This part holds a 1.45 kg battery down on its base plate inside a hood that rocks with the sea. The battery is 151 × 94 × 65 mm, true to 1 mm, and needs a 12 mm foam cushion on top and 3 mm ones on its two long sides, each squeezed by about a third. From the battery's centre the plate has M4 studs at ±12 mm lengthwise and ±61 mm across, its own nuts, 8 mm wide, stand 2 mm proud at ±32 and ±61 mm, and the battery's lead leaves one long side 58 mm from the middle; 200 are used a year.

A hat section over the battery holds it down and sideways in one piece. It is laser cut from 2 mm aluminium 5052-H32, bent four times, feet first, and anodised.

The inside height is 73.1 mm, which leaves 8.1 mm for the 12 mm foam, a squeeze of a third. If the battery is 1 mm off, the squeeze only moves between about 24 and 41 %, so the feet can be bolted down solid without crushing the case.

The legs are 98 mm apart inside, 2 mm clear of the battery on each side for the squeezed side foam.

The strap is 44 mm wide. That covers the stud pairs with metal to spare, passes 6 mm clear of the plate's raised nuts and leaves the lead free. The feet reach 71 mm from the centre and have four 4.5 mm holes for the studs.

The model, in build123d:

```python
"""Battery strap."""

from build123d import *

CLEAR = {2.5: 2.7, 3: 3.4, 4: 4.5, 6: 6.6, 12: 12.3}  # clearance holes by thread
SHEET_T = 2
BEND_R = 2
BATTERY = (151, 94, 65)
BATTERY_ARM = (82, 142)
STRAP_W = 44
STRAP_STUDS = (24, 122)
FOAM_GAP = 8.1
SIDE_GAP = 2


def grid(pitch, centre=(0, 0)):
    """The four corners of a hole pattern."""
    return [(centre[0] + i * pitch[0] / 2, centre[1] + j * pitch[1] / 2) for i in (-1, 1) for j in (-1, 1)]


def both_sides(points):
    """A line from its right half."""
    return [(-x, z) for x, z in reversed(points)] + points


HALF_T = SHEET_T / 2
STRAP_Y, STRAP_Z = BATTERY[1] / 2 + SIDE_GAP + HALF_T, BATTERY[2] + FOAM_GAP + HALF_T
STRAP_LINE = both_sides([(STRAP_Y, STRAP_Z), (STRAP_Y, HALF_T), (BATTERY_ARM[1] / 2, HALF_T)])


def bent_section(line, thickness, radius):
    """The section of a sheet whose middle follows line, with its bend radii."""
    points = [Vector(*point) for point in line]
    ways = [(b - a).normalized() for a, b in zip(points, points[1:])]
    turns = list(zip([ways[0], *ways], [*ways, ways[-1]]))
    offsets = [Vector(-a.Y - b.Y, a.X + b.X) * (thickness / 2 / (1 + a.dot(b))) for a, b in turns]
    with BuildSketch() as sketch:
        Polygon(*[point - offset for point, offset in zip(points, offsets)], *[point + offset for point, offset in zip(points, offsets)][::-1], align=None)
        for point, offset, (a, b) in list(zip(points, offsets, turns))[1:-1]:
            inward = offset if a.cross(b).Z > 0 else -offset
            fillet(sketch.vertices().sort_by_distance(point - inward)[0], radius + thickness)
            fillet(sketch.vertices().sort_by_distance(point + inward)[0], radius)
    return sketch.sketch


def bent_strip(line, y0, y1, thickness=SHEET_T, radius=BEND_R):
    """That section, drawn in X and Z, from y0 to y1."""
    with BuildPart() as part:
        extrude(Plane.XZ.offset(-y0) * bent_section(line, thickness, radius), y1 - y0, dir=(0, 1, 0))
    return part.part


with BuildPart() as part:
    add(bent_strip(STRAP_LINE, -STRAP_W / 2, STRAP_W / 2))
    with Locations(*grid(STRAP_STUDS[::-1])):
        Hole(CLEAR[4] / 2)

result = part.part
```
